The core and coils of a 250 kVA transformer are lowered by crane into a welded oil tank and stand on two feet, one under each outer limb. Design the foot. Positions are measured along it from its middle.
- It lies flat on the tank floor, so nothing under it can be reached.
- Floor pins: 20 mm in diameter, at ±175 mm, each with a weld bead round its base. They taper to 10 mm at a height of 34 mm.
- Two core clamps stand on the foot. Their 5 mm flanges reach out to ±140 mm and have 13.5 mm holes for M12 screws at ±115 mm.
- Between the clamps the core rests on an insulating pad 80 mm wide and 154 mm long.
- Load: about 840 kg on two feet, or 4.1 kN each.
- The crew cannot see the pins well while lowering.
- Immersed in mineral oil. 600 pieces a year.

A foot that lies flat on the floor leaves no room for nuts, so the clamp screws must thread into the foot itself. A sawn length of S235 flat bar, 80 x 400 x 20 mm, does this with drilling and tapping only. Its width is that of the core's pad. With an M12 x 20 screw through the 5 mm flange, 15 mm of thread engages and the tip stays 5 mm off the floor.

The pin holes lie outside the clamps, so the pins can rise through the foot without meeting a flange. At 22 mm they leave 1 mm round each pin, enough for a welded floor. Each hole opens below to a 36 mm countersink, 7 mm deep. It catches a pin's 10 mm tip up to 13 mm off centre, and afterwards gives the weld bead room, so the foot sits flat. The 400 mm length leaves 7 mm of steel beyond each countersink.

The model, in CadQuery:

```python
"""Core foot. Tapped M12 for the clamps. Its countersinks lead it onto the floor pins and clear their welds."""

import cadquery as cq

SIDES = (-1, 1)
CORE_STEPS = [(160, 57), (145, 88), (125, 115), (100, 137), (70, 154)]  # strip width, stack
STACK = CORE_STEPS[-1][1]
FOOT_W, FOOT_L, FOOT_T, FLOOR_PIN_Y, FLOOR_PIN_D, PAD_T = 80, 400, 20, 175, 20, 3
FOOT_HOLE, FOOT_MOUTH = FLOOR_PIN_D + 2, 36
CLAMP_OFF = STACK / 2 + PAD_T
GAUGE = 35


foot = (
    cq.Workplane("XY")
    .box(FOOT_W, FOOT_L, FOOT_T, centered=(True, True, False))
    .faces(">Z")
    .workplane(origin=(0, 0, 0))
    .pushPoints([(0, s * (CLAMP_OFF + GAUGE)) for s in SIDES])
    .hole(12)
    .faces(">Z")
    .workplane(origin=(0, 0, 0))
    .pushPoints([(0, s * FLOOR_PIN_Y) for s in SIDES])
    .hole(FOOT_HOLE)
)
mouths = foot.faces("<Z").edges(cq.selectors.RadiusNthSelector(-1))
foot = mouths.chamfer((FOOT_MOUTH - FOOT_HOLE) / 2)

result = foot
```
